All outside connections of a robot pedestal meet on one panel, and the warm air from a small 60 mm fan leaves through it.

The panel closes a window 90 mm wide and 66 mm high in a plastic wall. M3 inserts lie at x = ±51 and y = ±39 from the window's centre. It has to carry:

- a C14 mains inlet with switch and fuse: cut-out 27.5 × 47.5 mm, flange 31 × 51.5 mm, with snaps made for a 2 mm panel
- two M12 sockets with M16 bodies, Ø20 flanges and 19 mm nuts, for network and emergency stop
- an M4 earth stud, because the panel must be safely earthed if it is metal

Where each sits inside the window is up to you. Plugs are pushed and pulled by hand. Air openings may be no wider than 5 mm. Indoor use, white to match the pedestal, 500 a year.

Plugs push and pull on this panel beside live mains, so I use 2 mm mild steel, which the inlet's snaps fit and the stud can earth. One laser pass cuts the outline and every opening without a tool. It is then deburred and painted white, with the stud's contact face masked.

The panel is 112 × 88 mm and laps the window by 11 mm all round, with Ø3.4 holes for the four screws.

The tall inlet sits left of centre. The two Ø16.2 socket holes stand one above the other on the right, 33 mm apart, so their 20 mm flanges leave 13 mm for fingers. The stud goes below the inlet.

That leaves the two sides for air: nine slots of 10 × 4 mm in each column, all inside the window. Together they open 18 × 36.6 = 658 mm².

CAD program (CadQuery, mm):

```python
"""Rear panel."""

import cadquery as cq

CLEAR = {2.5: 2.9, 3: 3.4, 4: 4.5, 5: 5.5, 6: 6.6, 8: 9}
PANEL_W = 112
PANEL_H = 88
PANEL_T = 2
PANEL_LAP = 11
INLET_AT, INLET_CUT, STOP_AT, NETWORK_AT, STUD_AT, PANEL_HOLE = (-15, 4), (27.5, 47.5), (18, 15), (18, -18), (-4, -27), 16.2  # IEC 60320 C14

PANEL_SCREWS = (PANEL_W - PANEL_LAP + 1, PANEL_H - PANEL_LAP + 1)

inlet = (
    cq.Workplane("XY")
    .center(*INLET_AT)
    .rect(*INLET_CUT)
    .extrude(PANEL_T)
    .edges("|Z")
    .fillet(1)
)

result = (
    cq.Workplane("XY")
    .rect(PANEL_W, PANEL_H)
    .extrude(PANEL_T)
    .edges("|Z")
    .fillet(4)
    .cut(inlet)
    .faces(">Z")
    .workplane(origin=(0, 0, 0))
    .pushPoints([STOP_AT, NETWORK_AT])
    .hole(PANEL_HOLE)
    .rarray(*PANEL_SCREWS, 2, 2)
    .hole(CLEAR[3])
    .pushPoints([STUD_AT])
    .hole(CLEAR[4])
    .rarray(78, 7, 2, 9)  # the warm air leaves here
    .slot2D(10, 4)
    .cutThruAll()
)
```
